- Upper or lower pivot of a small door set flush in a larger cabinet door. Distances run along the axis from the outer end of the larger door's boss.
- All bores are 8.2 mm: the larger door's boss and sheet from 0 to 22 mm, a gap to 25 mm, then the small door's sheet and boss to 47 mm.
- The gap gets hose water and dust, and so do both ends of the small door's boss. The space at 0 is inside the cabinet and has to stay dry (IP65).
- The mouth at 0 is flared to 9.3 mm over 1.5 mm, to lead in an O-ring of 5.5 x 1.5 mm.
- The small door is about 28 kg, centred 306 mm from the axis, on pivots 1,400 mm apart: 275 x 306 / 1,400 = 60 N sideways. A washer in the lower gap takes its weight. It swings 100 degrees.
- Needed: 240 a year, four for each cabinet.

This pin is a hinge and also a plug, because its bore leads from the wet gap into the dry cabinet. Only the larger door's boss joins the two, so one O-ring there is enough.

The ring's groove lies 4 to 6 mm under the head, past the flared mouth. Its root is 5.8 mm, which leaves (8.2 − 5.8) / 2 = 1.2 mm for a 1.5 mm ring: 20% squeeze.

The shank is 8 mm, a running fit in the bores. Strength doesn't decide it: 60 N across the 3 mm gap is 180 N mm, or about 4 MPa.

A 12 x 2 mm head covers the 9.3 mm mouth. At the other end a clip sits in a groove of 6 mm root that starts at 47.2 mm, so 0.2 mm of play keeps the door free. The shank runs on to 51 mm to back the clip, and its end is chamfered.

I choose 304 because water stands in the gap. The pin is turned from 12 mm bar, grooves included, because 240 a year don't pay for heading dies.

The part in FreeCAD (millimetres):

```python
"""Pivot pin. z = 0 is the underside of its head, on the outer end of the larger door's boss; the shank runs toward -z, so the brief's 47 mm is z = -47."""

import FreeCAD as App
import Part
from FreeCAD import Vector

SHEET = 2
INSET_GAP = 3
BUSH_L = 20
PIN_D = 8
PIN_HEAD, PIN_TIP, CLIP_GROOVE = (12, 2), 4, (6, 0.8, 0.2)  # groove for a DIN 6799 clip of 6
O_RING_GROOVE = (5.8, 2)
O_RING_DOWN = 5


def headed_pin(length):
    head = Part.makeCylinder(PIN_HEAD[0] / 2, PIN_HEAD[1])
    shank = Part.makeCylinder(PIN_D / 2, length - 0.6, Vector(0, 0, 0.6 - length))
    tip = Part.makeCone(PIN_D / 2 - 0.6, PIN_D / 2, 0.6, Vector(0, 0, -length))
    return head.multiFuse([shank, tip]).removeSplitter()


PIVOT_GRIP = 2 * BUSH_L + 2 * SHEET + INSET_GAP

piece = headed_pin(PIVOT_GRIP + PIN_TIP)
for (root, width), top in ((CLIP_GROOVE[:2], -PIVOT_GRIP - CLIP_GROOVE[2]), (O_RING_GROOVE, O_RING_GROOVE[1] / 2 - O_RING_DOWN)):
    base = Vector(0, 0, top - width)
    ring = Part.makeCylinder(PIN_D, width, base).cut(Part.makeCylinder(root / 2, width, base))
    piece = piece.cut(ring)

result = piece
Part.show(result)
```
